Fifty a year of these: the front half of a left thigh cover, silver armour on a figure whose legs don't move. It bears only its own weight and the odd knock, indoors.

It goes round a steel post of 35 mm that leans 8°, foot outward. Heights count from the knee's centre on that axis, which lies 165 mm from the body's mid-plane. A rear half closes it on the plane across the body through the axis.

Two things reach in from the ends. A knee cover 72 mm wide comes up to 52 mm, and its kneecap stands proud in front up to 30 mm and must stay visible. From above, the pelvis shell's stump comes down to 224 mm. It is 107 mm wide there and widens upward, until at 308 mm it reaches to 44 mm from the mid-plane.

Outside, a hip plate covers the top. Its lower edge runs through 363 mm at 125 mm from the mid-plane, 316 mm at 172 mm, in a rounded corner, and 311 mm beyond. Where the halves meet, a notch 32 mm wide rises to 316 mm.

Between knee cover and pelvis stump the post is free from 52 to 224 mm, so both clamps must lie there. I put them at 98 and 193 mm. Each is 34 mm long, which leaves clearance at both ends and still spaces them 95 mm apart against rocking.

The piece is sintered in PA12 with a 2.5 mm wall and painted. Cross ribs tie the clamps to the flanks, and pilots of 2.3 mm, 24 mm each side of the post, take tapping screws from behind. The halves leave a 1.4 mm gap, so that the clamps bite first.

On the outside the top edge runs 6 mm under the hip plate's, as a shadow line. Square to the edge that is 4 mm where it slopes, and under the notch the line widens to 11 mm. On the inner side the top edge drops from 388 mm in front to about 244 mm, to let the stump out. In front the lower edge rises to about 38 mm and clears the kneecap; at the sides it drops to just below the knee's centre and hides the cover's flanks down to there. The seam's groove and two panel lines on the inner side are 1 mm deep.

The model, in build123d:

```python
"""Thigh front left.

It is modelled in place: x runs out from the body's mid-plane, y to the back, and z has the knee's centre at 592.
At the end it is shifted and tilted: the result's origin lies at the knee's height, 110 mm from the mid-plane and 13 mm in front of the post's axis, and its top leans 17 degrees further inward."""

import math
from functools import cache
from build123d import *

WALL, SEAM = 2.5, 1.4
SUNK = 1
PANEL_LINE = 3
SEAM_GROOVE = 6
BOSS, SEAT, HEAD_ROOM = 9, 6, 6  # boss diameter, plastic under a screw's head, counterbore
PILOT = 2.3
CLEAR = {2: 2.4, 3: 3.4, 4: 4.5, 8: 9}
LEFT = 1
RIGHT = -1
FRONT = -1
LEG_LEAN = {LEFT: 8, RIGHT: 4}
KNEE_Z = {LEFT: 592, RIGHT: 610}
HIP_X, HIP_Z, POST_Y = 110, 980, 13
POST_D = 35
THIGH = [(575, -3, 46, -57, 61, 2.1, 2.2, 6), (640, -4, 48, -60, 61, 1.9, 2.2, 5), (700, -4, 53, -69, 66, 1.9, 2.2, 4), (760, -2, 63, -79, 71, 1.9, 2.2, 2), (820, 1, 72, -89, 75, 2, 2.2, 0), (880, 3, 76, -94, 80, 2, 2.2, 0),
         (940, 4, 76, -94, 88, 2.1, 2.2, 0), (1000, 4, 75, -90, 90, 2.2, 2.2, 0), (1060, 1, 67, -82, 72, 2.4, 2.3, -4), (1135, -5, 46, -70, 34, 2.8, 2.6, -16)]
THIGH_FOOT = [(-120, 40), (-54, 38), (-40, 22), (6, -8), (120, -2)]
HIP_SEAM = [(96, 986), (125, 955, 150), (172, 904, 40), (260, 900)]  # x, z
GROIN_EDGE = [(0, 826), (66, 836, 25), (88, 905, 150)]
THIGH_LINES = [(-52, 850), (-66, 807), (-58, 765), (-26, 684), (-32, 600)], [(-26, 684), (POST_Y, 672)]  # y, z on the inner side
THIGH_TILT = {LEFT: (0, -17), RIGHT: (0, 6)}
THIGH_CLAMPS = (690, 785)
LEG_CLAMP_SPREAD = 24
LEG_RIB = (8, 34)
LEG_SADDLE_WALL = 6
X = Vector(1, 0, 0)
Y = Vector(0, 1, 0)
FRONT_VIEW = Plane(origin=(0, 0, 0), x_dir=X, z_dir=-Y)  # outlines in x and z
SIDE_VIEW = Plane(origin=(0, 0, 0), x_dir=Y, z_dir=X)  # outlines in y and z


def at(point, axis, across=None):
    """The place at a point with its z along axis and its x along across."""
    return Plane(origin=point, z_dir=axis, x_dir=across).location


def polar(radius, degrees):
    return radius * math.cos(math.radians(degrees)), radius * math.sin(math.radians(degrees))


def rod(start, end, diameter):
    way = Vector(end) - Vector(start)
    return Solid.make_cylinder(diameter / 2, way.length, Plane(origin=start, z_dir=way))


def block(xs, ys, zs):
    return Solid.make_box(*(abs(b - a) for a, b in (xs, ys, zs)), Plane(origin=[min(span) for span in (xs, ys, zs)]))


def outline(corners):
    """A face through corners (u, v), or (u, v, r) where the corner is rounded."""
    face = Face(Wire.make_polygon([corner[:2] for corner in corners]))
    for u, v, *radius in corners:
        if radius:
            face = face.fillet_2d(radius[0], [face.vertices().sort_by_distance((u, v, 0))[0]])
    return face


def prism(view, corners, span=(-400, 400)):
    """An outline drawn in a view and run along x, y or z from span[0] to span[1]."""
    axis = Vector(*map(abs, view.z_dir))
    return Solid.extrude((view * outline(corners)).moved(Pos(axis * span[0])), axis * (span[1] - span[0]))


def bar(view, points, width, span):
    """A flat bar with round ends and knees along a line of points."""
    parts = [prism(view, [(u + du, v + dv) for (u, v), (du, dv) in zip((a, b, b, a), [polar(s * width / 2, 90 + math.degrees(math.atan2(b[1] - a[1], b[0] - a[0]))) for s in (1, 1, -1, -1)])], span) for a, b in zip(points, points[1:])]
    axis = Vector(*map(abs, view.z_dir))
    ends = [view.from_local_coords(point) for point in points]
    return parts[0].fuse(*parts[1:], *(rod(p + axis * span[0], p + axis * span[1], width) for p in ends))


def cut(*tools):
    add(list(tools), mode=Mode.SUBTRACT)


def keep(tool):
    add(tool, mode=Mode.INTERSECT)


def read(table, u):
    """The value at u in a table of (u, value), straight between its entries and level beyond its ends."""
    u = min(max(u, table[0][0]), table[-1][0])
    (a, p), (b, q) = next(pair for pair in zip(table, table[1:]) if u <= pair[1][0])
    return p + (q - p) * (u - a) / (b - a)


def evened(rows, count):
    """Rows at even steps, on curves that pass through the given ones and never overshoot them."""
    steps = [math.hypot(b[0] - a[0], max(abs(v - u) for u, v in zip(a[1:5], b[1:5]))) for a, b in zip(rows, rows[1:])]
    rates = [[(v - u) / h for u, v in zip(a, b)] for a, b, h in zip(rows, rows[1:], steps)]
    slopes = [rates[0], *([2 * p * q / (p + q) if p * q > 0 else 0 for p, q in zip(a, b)] for a, b in zip(rates, rates[1:])), rates[-1]]
    out = []
    for i in range(count):
        s, k = i * sum(steps) / (count - 1), 0
        while k < len(steps) - 1 and s > steps[k]:
            s, k = s - steps[k], k + 1
        t, h = s / steps[k], steps[k]
        out.append([(1 + 2 * t) * (1 - t) ** 2 * a + t * (1 - t) ** 2 * h * p + t * t * (3 - 2 * t) * b + t * t * (t - 1) * h * q for a, b, p, q in zip(rows[k], rows[k + 1], slopes[k], slopes[k + 1])])
    return out


def rings_of(rows, count, points, form=None, crowd=0.0):
    """Rings of points through rows (z, middle x, half width, front y, back y, fullness in front, fullness behind, y of the widest line).
    Fullness 2 is an ellipse, 3 is full. form moves each point; crowd gathers the points toward the front."""
    rings = []
    for z, x, half, front, back, n_front, n_back, mid in evened([(*r, (r[3] + r[4]) / 2)[:8] for r in rows], count):
        ring = []
        for k in range(points):
            turn = math.tau * k / points - math.pi
            turn -= crowd * math.sin(turn)
            across, ahead = math.sin(turn), math.cos(turn)
            depth, n = (front - mid, n_front) if ahead > 0 else (mid - back, n_back)
            reach = (abs(across) ** n + abs(ahead) ** n) ** (-1 / n)
            point = (x + half * across * reach, mid + depth * ahead * reach, z)
            ring.append(Vector(form(*point) if form else point))
        rings.append(ring)
    return rings


def sculpted(rings, wall=0.0):
    """The smooth solid through rings, or the room inside it behind a wall."""
    wires, last = [], len(rings) - 1
    for i, ring in enumerate(rings):
        below, above = rings[max(i - 1, 0)], rings[min(i + 1, last)]
        points = [p - (ring[(k + 1) % len(ring)] - ring[k - 1]).cross(above[k] - below[k]).normalized() * wall for k, p in enumerate(ring)]
        if i in (0, last):
            points = [Vector(p.X, p.Y, ring[0].Z + (-wall if i else wall)) for p in points]
        wires.append(Wire([Edge.make_spline(points, periodic=True, parameters=list(range(len(points) + 1)))]))
    return Solid.make_loft(wires)


def boss(place, low, high):
    return place * rod((0, 0, low), (0, 0, high), BOSS)


def head_hole(place, seat=SEAT):
    return place * (rod((0, 0, -1), (0, 0, seat), CLEAR[3]) + rod((0, 0, seat), (0, 0, 150), HEAD_ROOM))


def pilot_hole(place, depth=8.0, diameter=PILOT):
    return place * rod((0, 0, -depth), (0, 0, 1), diameter)


def clamp_screws(place, spread):
    """The two screws of a clamp; the clamped tube runs along the place's z and the screws come from its +y."""
    return [place * at((x, -SEAM / 2, 0), Y) for x in (-spread, spread)]


def clamp_holes(place, diameter, spread, half=12):
    screws = clamp_screws(place, spread)
    return [place * rod((0, 0, -half), (0, 0, half), diameter), *map(head_hole, screws), *map(pilot_hole, screws)]


def laid(tilts, side):
    """The long shells are drawn tilted, as they fit the printer."""
    return Rot(tilts[side][0], 0, 0) * Rot(0, tilts[side][1], 0) * Pos(-side * HIP_X, 0, -KNEE_Z[side])


def post_out(side, z):
    return HIP_X + (HIP_Z - z) * math.tan(math.radians(LEG_LEAN[side]))


def on_post(side, z, way=1):
    """A place on the post's axis; way is the side that it is drawn on."""
    return Pos(way * post_out(side, z), POST_Y, z) * Rot(0, -way * LEG_LEAN[side], 0)


def sided(side, part):
    return part if side == LEFT else part.mirror(Plane.YZ)


def leg_rings(side, rows, form=None):
    """Rows whose middle is counted outward from the post."""
    lift = KNEE_Z[side] - sum(KNEE_Z.values()) / 2

    def follow(x, y, z):
        x, y, z = form(x, y, z) if form else (x, y, z)
        return x + post_out(side, min(z, HIP_Z)) - max(z - HIP_Z, 0) / 10, y, z + lift * read([(200, 0), (560, 1), (640, 1), (900, 0)], z)

    return rings_of(rows, 34, 44, follow)


def hip_form(x, y, z):
    """The raised shield on the hip plate, which shares these rings; it fades out at this piece's top edge."""
    edge = math.hypot((y + 4) / read([(910, 34), (1000, 46), (1120, 26)], z), max(abs(z - 1030) - 50, 0) / 65)
    return x + (x > 0) * 5 / (1 + math.exp(min(12 * (edge - 1), 30))), y, z


def post_saddle(place):
    """A clamp on the post, tied to both flanks of the shell by a cross rib."""
    half = LEG_RIB[1] / 2
    return [place * rod((0, 0, -half), (0, 0, half), POST_D + 2 * LEG_SADDLE_WALL), place * block((-150, 150), (-LEG_RIB[0], LEG_RIB[0]), (-half, half)), *(boss(screw, -150, 150) for screw in clamp_screws(place, LEG_CLAMP_SPREAD))]


def clamped(side, form, heights):
    """A hollow leg shell with its clamps round the post; form gives the solid that lies behind a wall."""
    places = [on_post(side, z) for z in heights]
    room = form(WALL).cut(*(part for place in places for part in post_saddle(place)))
    return (form(0) - room).cut(*(hole for place in places for hole in clamp_holes(place, POST_D, LEG_CLAMP_SPREAD, LEG_RIB[1] / 2 + 1)))


def seam_groove():
    return block((0, 400), (POST_Y - SEAM_GROOVE / 2, POST_Y + SEAM_GROOVE / 2), (0, HIP_Z))


@cache
def thigh_rings(side):
    return leg_rings(side, THIGH, hip_form)


@cache
def thigh(side):
    with BuildPart() as shell:
        add(clamped(side, lambda wall: sculpted(thigh_rings(side), wall), THIGH_CLAMPS))
        keep(prism(FRONT_VIEW, [(0, 500), (260, 500), *[(x, z - 6, *r) for x, z, *r in HIP_SEAM[::-1]], *GROIN_EDGE[::-1]]))
        cut(prism(SIDE_VIEW, [(-120, 400), (120, 400), *[(y, KNEE_Z[side] + z) for y, z in THIGH_FOOT[::-1]]]))
        cut(seam_groove().fuse(*(bar(SIDE_VIEW, line, PANEL_LINE, (0, post_out(side, line[0][1]) + 8)) for line in THIGH_LINES)) - sculpted(thigh_rings(side), SUNK))
    return sided(side, shell.part)


shell = thigh(LEFT)
side = FRONT
y = POST_Y
lay = laid(THIGH_TILT, LEFT)

with BuildPart() as half:
    add(lay * (shell & block((-400, 400), (y + side * SEAM / 2, side * 400), (-400, 1900))))

result = half.part
```
